The tilt motor of a pan-tilt positioner comes as loose rings and needs a housing, inside an arm whose bore is 221 across. Measure from the outer face of the 0.5 shim on the bearing housing's end, outward; angles count from the top, anticlockwise as seen from the lid.

The bearing housing has six M5 on a 137 circle, one of them at the top, and a 125 bore. The bearings' outer rings lie 3.5 in from the shim's outer face, 3 inside the housing, and have to be clamped: the shim is chosen 0.03 thinner than the gap measured at assembly, so that the screws pinch the rings. The rotor's support passes at 110 across.

The stator, 190 across and 29 long, is bonded in from 15.5. Its windings stand out 7.5 at each end. A brake, 186 across, fills 53.5 to 73.5 and hangs on a lid that closes the housing there.

Two motor leads, whose plugs pass a round-ended slot of 17 × 10, enter from the bearing side near the bottom. The brake's lead leaves at 168 degrees. Other cables pass below, centred 105 from the axis.

End stops on the lid bring 170 N m. The space is dry. 60 a year.

Stator, brake and bearings need one common axis, so the housing is a stepped cup turned from 6061 tube.

A 124.9 spigot, 3.5 long, centres it and clamps the outer rings. The floor is 5 thick, 3 mm clear of the windings. A step from 186 to 190.1 gives the stator a 2 mm ledge and 0.1 for adhesive. The wall beside it is 3 mm, stressed by only about 1 MPa in shear at 170 N m.

The floor screws matter more. Each must grip 170/0.0685/6 = 414 N, so at a friction of 0.15 it needs 2.8 kN of clamp. A stainless M5 gives about 4.5.

The wall is too thin for threads, so the open end grows to a rim 210 across and 12 long, with nine blind M4 for the lid. At the bottom the rim is cut flat at 99, which lets the cables by. Two slots of 17 × 10 pass the plugs, and a notch passes the brake's lead.

The model, in build123d:

```python
"""Motor cup. z = 0 is the outer face of the shim, z runs outward and x is up.
PAIR_X, STATOR_X, BRAKE_X, PAIR_END, BOSS_END and CUP_END are measured from the middle of the positioner."""

import math
from dataclasses import dataclass
from build123d import *

PITCH = {3: 0.5, 4: 0.7, 5: 0.8, 6: 1, 8: 1.25}
TAP_DRILL = {3: 2.5, 4: 3.3, 5: 4.2, 6: 5, 8: 6.8}
CLEARANCE, WIDE_CLEARANCE = {3: 3.4, 4: 4.5, 5: 5.5, 6: 6.6, 8: 9, 10: 11}, {5: 5.8}  # ISO 273, medium and coarse
COUNTERBORE = {3: 7, 4: 8, 5: 10, 6: 11, 8: 15, 10: 22}
COUNTERSINK = 2.24  # ISO 10642: head over thread
DRILL_POINT = 140
LEAD_IN = 0.5
MILLED_PLAY = 0.1
GROOVE_W = 3.3
GROOVE_H = 2
BOND_GAP = 0.1  # on the diameter, for the stators' adhesive
BEARING_D = 125
BEARING_W = 13
OUTER_LAND = 118
BOSS_PCD = 137
BOSS_SPIGOT = 3.5
BRAKE_L = 20
LEAD_SLOT = (17, 10)
LEAD_R = 80.5
PAIR_X = 227
PAIR_END = PAIR_X + 2 * BEARING_W
BOSS_END = PAIR_END + BOSS_SPIGOT
TILT_MOTOR = dict(outside=190, gap=162, bore=150, stack=29)
STATOR_X = 272
BRAKE_X = 310
BRAKE_LEAD_ANGLE = 168
CUP_END = BRAKE_X + BRAKE_L
CUP_D, CUP_L, CUP_FLOOR, CUP_RIM_D, CUP_RIM_T, CUP_PCD, CUP_FLAT, CUP_NOTCH = 196, CUP_END - BOSS_END, 5, 210, 12, 200, 99, (8, 10)


def polar(radius, angle):
    return radius * math.cos(math.radians(angle)), radius * math.sin(math.radians(angle))


def circle_of(diameter, count, start=0):
    return [polar(diameter / 2, start + k * 360 / count) for k in range(count)]


def above(z, points):
    return tuple(Pos(x, y, z) for x, y in points)


def half_section(points):
    """A sketch to revolve about Z, from (radius, height) corners."""
    with BuildSketch(Plane.XZ) as sketch:
        with BuildLine():
            Polyline(*points, close=True)
        make_face()
    return sketch.sketch


@dataclass(frozen=True)
class Holes:
    """Like holes. kind: tap, clear, wide or sunk for a screw of that size; ream or plain for that diameter.
    Each place is a mouth, its z pointing out of the metal. sink is the depth of a counterbore."""
    kind: str
    size: float
    places: tuple
    depth: float
    through: bool = True
    sink: float = 0

    @property
    def diameter(self):
        return {"clear": CLEARANCE, "sunk": CLEARANCE, "wide": WIDE_CLEARANCE}.get(self.kind, {}).get(self.size, self.size)

    @property
    def pilot(self):
        return TAP_DRILL[self.size] if self.kind == "tap" else round(self.size) - 0.1 if self.kind == "ream" else self.diameter

    @property
    def pilot_depth(self):
        return self.depth + (2 * PITCH[self.size] if self.kind == "tap" else 1)

    @property
    def seats(self):
        return [place * Pos(0, 0, -self.sink) for place in self.places]

    def cutter(self):
        r, mouth = self.diameter / 2, [(self.diameter / 2, 1)]
        if self.sink:
            mouth = [(COUNTERBORE[self.size] / 2, 1), (COUNTERBORE[self.size] / 2, -self.sink), (r, -self.sink)]
        if self.kind == "sunk":
            head = COUNTERSINK * self.size / 2
            mouth = [(head + 1, 1), (r, r - head)]
        end = [(r, -self.depth - 0.5), (0, -self.depth - 0.5)]
        if not self.through:
            point = self.pilot / 2 / math.tan(math.radians(DRILL_POINT / 2))
            end = [(r, -self.depth), (self.pilot / 2, -self.depth), (self.pilot / 2, -self.pilot_depth), (0, -self.pilot_depth - point)]
        with BuildPart() as cutter:
            revolve(half_section([(0, 1), *mouth, *end]), Axis.Z)
        return cutter.part


def drill(*groups):
    for holes in groups:
        cutter = holes.cutter()
        with Locations(*holes.places):
            add(cutter, mode=Mode.SUBTRACT)


@dataclass(frozen=True)
class Turned:
    """A stepped ring about Z. Outside and inside list (diameter, height up to which it runs) from start on.
    groove is an O-ring groove in the outside, (diameter, lower flank); relief a recess in the bore, (diameter, from, to).
    Every outer corner has a lead-in."""
    start: float
    outside: tuple
    inside: tuple
    groove: tuple = None
    relief: tuple = None

    def section(self):
        def chain(steps):
            lows = [self.start, *(z for _, z in steps)]
            return [(d / 2, z) for (d, high), low in zip(steps, lows) for z in (low, high)]

        corners, points = chain(self.outside) + chain(self.inside)[::-1], []
        for before, here, after in zip(corners[-1:] + corners, corners, corners[1:] + corners[:1]):
            a, b = Vector(before) - Vector(here), Vector(after) - Vector(here)
            if b.cross(a).Z > 0 and here[0] > 0:
                size = min(LEAD_IN, a.length / 2.5, b.length / 2.5)
                points += [tuple(Vector(here) + way.normalized() * size)[:2] for way in (a, b)]
            else:
                points.append(here)
        return half_section(points)


def turn(shape):
    revolve(shape.section(), Axis.Z)
    if shape.groove:
        r, z = shape.groove[0] / 2, shape.groove[1]
        revolve(half_section([(r - GROOVE_H, z), (r + 0.2, z), (r + 0.2, z + GROOVE_W), (r - GROOVE_H, z + GROOVE_W)]), Axis.Z, mode=Mode.SUBTRACT)
    if shape.relief:
        d, low, high = shape.relief
        revolve(half_section([(0, low), (d / 2, low), (d / 2, high), (0, high)]), Axis.Z, mode=Mode.SUBTRACT)


def notches(z, radius, angles, width):
    """Round-ended notches from that radius outward."""
    with BuildSketch(Plane.XY.offset(z)) as sketch:
        with Locations(*[Rot(0, 0, angle) * Pos(radius + width, 0) for angle in angles]):
            SlotOverall(2 * width, width)
    return sketch.sketch


def lead_slots(seats):
    with BuildSketch() as sketch:
        with Locations(*seats):
            SlotOverall(*LEAD_SLOT)
    return sketch.sketch


BOSS_SCREWS = circle_of(BOSS_PCD, 6)
tangential = lambda radius, angles: [Rot(0, 0, angle) * Pos(radius, 0) * Rot(0, 0, 90) for angle in angles]
CUP_BORE = TILT_MOTOR["outside"] + BOND_GAP
MOTOR_LID_SCREWS = [polar(CUP_PCD / 2, angle) for angle in range(-150, 180, 30) if abs(angle) != 120]  # none under the lid's end stops, near 120 degrees on either side, or at the flat
MOTOR_CUP = Turned(-BOSS_SPIGOT,
                   ((BEARING_D - MILLED_PLAY, 0), (CUP_D, CUP_L - CUP_RIM_T), (CUP_RIM_D, CUP_L)),
                   ((OUTER_LAND, CUP_FLOOR), (TILT_MOTOR["outside"] - 4, STATOR_X - BOSS_END), (CUP_BORE, CUP_L)))
CUP_LEADS = tangential(LEAD_R + 3, (160, 200))
CUP_LEAD_NOTCH = notches(CUP_L, CUP_BORE / 2 - CUP_NOTCH[0] / 2, [BRAKE_LEAD_ANGLE], CUP_NOTCH[0])
MOTOR_CUP_HOLES = dict(
    boss=Holes("clear", 5, above(CUP_FLOOR, BOSS_SCREWS), CUP_FLOOR),
    lid=Holes("tap", 4, above(CUP_L, MOTOR_LID_SCREWS), 8, through=False))

with BuildPart() as cup:
    turn(MOTOR_CUP)
    split(bisect_by=Plane.YZ.offset(-CUP_FLAT))  # way for the cables past the rim
    extrude(lead_slots(CUP_LEADS), amount=CUP_FLOOR, mode=Mode.SUBTRACT)
    extrude(CUP_LEAD_NOTCH, amount=-CUP_NOTCH[1], mode=Mode.SUBTRACT)  # for the brake's lead
    drill(*MOTOR_CUP_HOLES.values())

result = cup.part
```
